- Surrounds the propeller of an underwater thruster, holds its motor, and keeps a loose 3 mm tether line out from above.
- Datum: the thruster's axis, at the mount's mid-height.
- Motor: hangs below a face at z = 14 mm. Base 28 mm across and 5 mm thick, with four M3 threads on a 19 mm circle. A streamlined nose, 32 mm across, sits above and shares two of them; its spigot, 11.4 mm across, reaches 2 mm down into the hub. The motor's shaft end and bush, up to 11 mm across, stand 4 mm above the face.
- Propeller: 68 mm across, between z = -10 and +2; its hub is 33 mm across and reaches z = 6.5.
- Mount: a flat pad 46 mm from the axis, 28 mm wide, with M3 screws at ±9 across and ±13 in height.
- The 4.5 mm motor lead leaves the motor at z = 11.5 and bends down into the mount on a 14 mm radius, so it crosses the pad's face at z = 9.
- A removable lower grid, 71.7 mm across and 4 mm high, snaps in with barbs.
- Loads: 25 N of thrust either way, 0.24 N m.
- Seawater to 15 m; 120 a year.

Nozzle, struts, grid, motor seat and foot would be five parts if machined. In PA12 powder they print as one, at a volume that pays for no mould.

The throat is 70 mm, leaving 1 mm round the propeller, and the nozzle is 40 mm long and 82 mm outside. Above the propeller, five rings 1.2 mm wide stand 2.2 mm apart. Four rings would leave 2.9 mm, only 0.1 mm less than the line. Powder printing strays by 0.2 to 0.3 mm and a braided line flattens, so the line could slip through to the propeller. A gap of 2.2 mm that prints 0.3 mm too wide is still 0.5 mm narrower than the line. The fifth ring covers another 6 % of the passage, which costs some thrust. The line can come from below too, so the removable grid's designer is asked for the same five rings, 2.2 mm apart.

Three struts are 2.4 mm wide and 8 mm deep. Their edges are round, so a quarter of the thrust on one gives 6.3 x 19 / 21.3 mm³ = 5.6 MPa. The fourth is 8 mm wide and 11 deep, because the motor lead runs inside it in a 5.5 mm channel, open at both ends so powder and lead can pass.

The hub leaves 8 mm above the motor's face. Two screws are sunk into it and hold the motor before the nose goes on. The foot has four holes for heat-set inserts, and a groove at the lower end takes the removable grid's barbs.

CAD program (FreeCAD, mm):

```python
"""Duct. Nozzle, struts, upper guard, motor hub and foot in one."""

import math

import FreeCAD as App
import Part
from FreeCAD import Vector

CLEAR = {2.5: 2.9, 3: 3.4, 4: 4.5, 5: 5.5, 6: 6.6, 8: 8.4, 10: 10.2, 12: 12.2, 16: 16.25, 20: 20.5}
THRUSTER_X = 120
MOUNT_H = 70
MOUNT_FACE = 74
MOUNT_PAD = 28
FOOT_SCREW_Y = 9
FOOT_SCREW_Z = 13
DUCT_R, DUCT_H, THROAT_R, STRUT_T = 41, 40, 35, 2.4
GUARD_BAR, GUARD_GAP, GUARD_RINGS, GUARD_RIBS, GUARD_H = 1.2, 2.2, 5, 8, 4  # a grid inside each end of the duct, against the line
GUARD_SEAT_R = 36
GUARD_PLAY = 0.15
GUARD_BARB = 0.55
GUARD_BARB_Z = 1.6
HUB_R = 16
HUB_Z = 8.5
HUB_TOP = 22
MOTOR_Z = 14
MOTOR_R = 14
MOTOR_SCREW_R = 9.5
MOTOR_LEAD_D, MOTOR_LEAD_Z, MOTOR_LEAD_R, MOTOR_LEAD_BEND = 4.5, 11.5, 68, 14
QUARTERS = (0, 90, 180, 270)
ORIGIN, Z_AXIS = Vector(0, 0, 0), Vector(0, 0, 1)


def polar(radius, angle, z=0.0):
    a = math.radians(angle)
    return Vector(radius * math.cos(a), radius * math.sin(a), z)


def corners(x, y):
    return [(sx * x, sy * y) for sx, sy in ((1, 1), (-1, 1), (-1, -1), (1, -1))]


def bored(point, diameter, depth, above=1, way=Z_AXIS):
    """A plain hole below a place."""
    return Part.makeCylinder(diameter / 2, depth + above, point + way * above, way * -1)


def lead_way():
    """The channel for the motor's lead, from the hub to the foot of the mount, about the thruster's axis."""
    x = MOTOR_LEAD_R - THRUSTER_X
    r = MOTOR_LEAD_D / 2 + 0.5
    start = -MOTOR_R + 2
    bend_x, bend_z = x + MOTOR_LEAD_BEND, MOTOR_LEAD_Z - MOTOR_LEAD_BEND
    level = Part.makeCylinder(r, start - bend_x, Vector(start, 0, MOTOR_LEAD_Z), Vector(-1, 0, 0))
    circle = Part.Circle(Vector(bend_x, 0, MOTOR_LEAD_Z), Vector(-1, 0, 0), r)
    bend = Part.Face(Part.Wire([circle.toShape()])).revolve(Vector(bend_x, 0, bend_z), Vector(0, -1, 0), 90)
    drop = Part.makeCylinder(r, bend_z + MOUNT_H, Vector(x, 0, -MOUNT_H))
    return level.multiFuse([bend, drop])


def guard_grid(hub_r, rim_r):
    """Rings on ribs that run from one radius to the other."""
    base = Vector(0, 0, HUB_Z)
    grid = []
    for k in range(GUARD_RINGS, 0, -1):
        r = HUB_R + k * (GUARD_GAP + GUARD_BAR)
        ring = Part.makeCylinder(r, GUARD_H, base)
        grid.append(ring.cut(Part.makeCylinder(r - GUARD_BAR, GUARD_H, base)))
    rib = Part.makeBox(rim_r - hub_r, GUARD_BAR, GUARD_H, Vector(hub_r, -GUARD_BAR / 2, HUB_Z))
    for k in range(GUARD_RIBS):
        grid.append(rib.rotated(ORIGIN, Z_AXIS, k * 360 / GUARD_RIBS))
    return grid


def strut(height, width):
    """A strut with round edges along x, from the hub into the duct's wall."""
    x, z = HUB_R - 1, HUB_Z + 4
    r, h = width / 2, (height - width) / 2
    outline = Part.Wire([
        Part.Arc(Vector(x, r, z + h), Vector(x, 0, z + h + r), Vector(x, -r, z + h)).toShape(),
        Part.LineSegment(Vector(x, -r, z + h), Vector(x, -r, z - h)).toShape(),
        Part.Arc(Vector(x, -r, z - h), Vector(x, 0, z - h - r), Vector(x, r, z - h)).toShape(),
        Part.LineSegment(Vector(x, r, z - h), Vector(x, r, z + h)).toShape(),
    ])
    return Part.Face(outline).extrude(Vector(THROAT_R + 2.5 - x, 0, 0))


top, foot = DUCT_H / 2, MOUNT_FACE - THRUSTER_X

# groove for the lower guard's barbs; z counts from the duct's end
barb_foot, barb_tip = GUARD_SEAT_R - GUARD_PLAY - 0.3, GUARD_SEAT_R + GUARD_BARB + GUARD_PLAY
barb_low, barb_high = GUARD_BARB_Z - GUARD_PLAY, GUARD_BARB_Z + 0.5 + GUARD_PLAY
barb_end = GUARD_H - (GUARD_H - barb_high) * (GUARD_SEAT_R - barb_foot) / (barb_tip - barb_foot)

throat = Vector(THROAT_R, 0, 6)
lip = Vector(DUCT_R - 3.6, 0, top - 1.2)
shoulder = Vector(DUCT_R, 0, top - 2)
tail = Vector(THROAT_R + 2.6, 0, -top)
seat = Part.makePolygon([
    tail,
    Vector(GUARD_SEAT_R, 0, -top),
    Vector(GUARD_SEAT_R, 0, barb_low - top),
    Vector(barb_tip, 0, barb_low - top),
    Vector(barb_tip, 0, barb_high - top),
    Vector(GUARD_SEAT_R, 0, barb_end - top),
    Vector(GUARD_SEAT_R, 0, GUARD_H - top),
    Vector(THROAT_R, 0, GUARD_H - top),
    throat,
])
foil = Part.Wire([
    Part.Arc(throat, Vector(THROAT_R + 0.7, 0, 13), lip).toShape(),
    Part.Arc(lip, Vector(DUCT_R - 1.6, 0, top), shoulder).toShape(),
    Part.Arc(shoulder, Vector(DUCT_R - 0.5, 0, 0), tail).toShape(),
] + seat.Edges)
nozzle = Part.Face(foil).revolve(ORIGIN, Z_AXIS, 360)

pad = Part.makeBox(12, MOUNT_PAD, DUCT_H - 2, Vector(foot, -MOUNT_PAD / 2, -top))
pad = pad.cut(Part.makeCylinder(THROAT_R + 2.2, DUCT_H, Vector(0, 0, -top)))
duct = pad.fuse(nozzle).removeSplitter()

# the thin struts stand on ribs of the guard, which fill in their lowest 0.1 mm
thin = strut(8, STRUT_T).cut(Part.makeBox(DUCT_R, 2 * STRUT_T, 1, Vector(0, -STRUT_T, HUB_Z - 0.9)))
wide = strut(11, 8)
struts = [(wide if turn == 180 else thin).rotated(ORIGIN, Z_AXIS, turn) for turn in QUARTERS]
hub = Part.makeCylinder(HUB_R, HUB_TOP - HUB_Z, Vector(0, 0, HUB_Z))
duct = duct.multiFuse(struts + [hub] + guard_grid(HUB_R - 1, THROAT_R + 2)).removeSplitter()

duct = duct.cut(bored(Vector(0, 0, HUB_Z), 2 * HUB_R + 3, 5, 0))
duct = duct.cut(bored(Vector(0, 0, MOTOR_Z), 2 * MOTOR_R + 0.6, MOTOR_Z - HUB_Z, 0))
duct = duct.cut(bored(Vector(0, 0, HUB_TOP), 12, HUB_TOP))
for turn in QUARTERS:
    duct = duct.cut(bored(polar(MOTOR_SCREW_R, turn + 45, HUB_TOP), CLEAR[3], 10))
for turn in (45, 225):
    duct = duct.cut(bored(polar(MOTOR_SCREW_R, turn, HUB_TOP), 6, 4))
for y, z in corners(FOOT_SCREW_Y, FOOT_SCREW_Z):
    duct = duct.cut(bored(Vector(foot, y, z), 4, 6.5, way=Vector(-1, 0, 0)))  # heat-set inserts
duct = duct.cut(lead_way())
# the lead follows the stator up into the hub through this notch
notch = Part.makeBox(10, MOTOR_LEAD_D, MOTOR_LEAD_Z, Vector(-MOTOR_R - 8, -MOTOR_LEAD_D / 2, 0))
duct = duct.cut(notch)

result = duct.removeSplitter()
Part.show(result)
```
